Six of these link the cranks of a small motion platform to its moving plate. Each joins two bought ball-joint ends.

- Ball centres: 181 mm apart, to be set at assembly.
- Each end has a female M3 × 0.5 right-hand thread. Its mouth lies 21 mm from the ball's centre, and the thread is 10 mm deep.
- A lock nut, 1.5 mm thick, sits against each mouth.
- Design load: 76 N push or pull when a servo stalls. The balls pass on no bending.
- It is handled by students, in a dry room.
- 60 a year.

The threads are M3, so a plain 3 mm bar is the simplest rod: no shoulders, only a thread at each end and a 0.4 mm chamfer to start it.

Between the mouths there are 181 − 42 = 139 mm. A length of 155 mm puts 8 mm of thread into each end and leaves 2 mm of depth for setting the distance.

Buckling decides whether 3 mm is enough: π² × 210,000 × 3.98 / 181² ≈ 250 N, against 76 N. Any steel would give that figure. Quenched and tempered 42CrMo4 also springs back from a careless grip that would leave mild steel bent. Zinc plating keeps off rust from hands.

The part in CadQuery (millimetres):

```python
"""Rod."""

import cadquery as cq

M3 = 3
LEAD_IN = 0.4
ROD_L = 155

rod = (
    cq.Workplane("XY")
    .circle(M3 / 2)
    .extrude(ROD_L)
    .faces("<Z or >Z")
    .edges()
    .chamfer(LEAD_IN)
)

result = rod
```
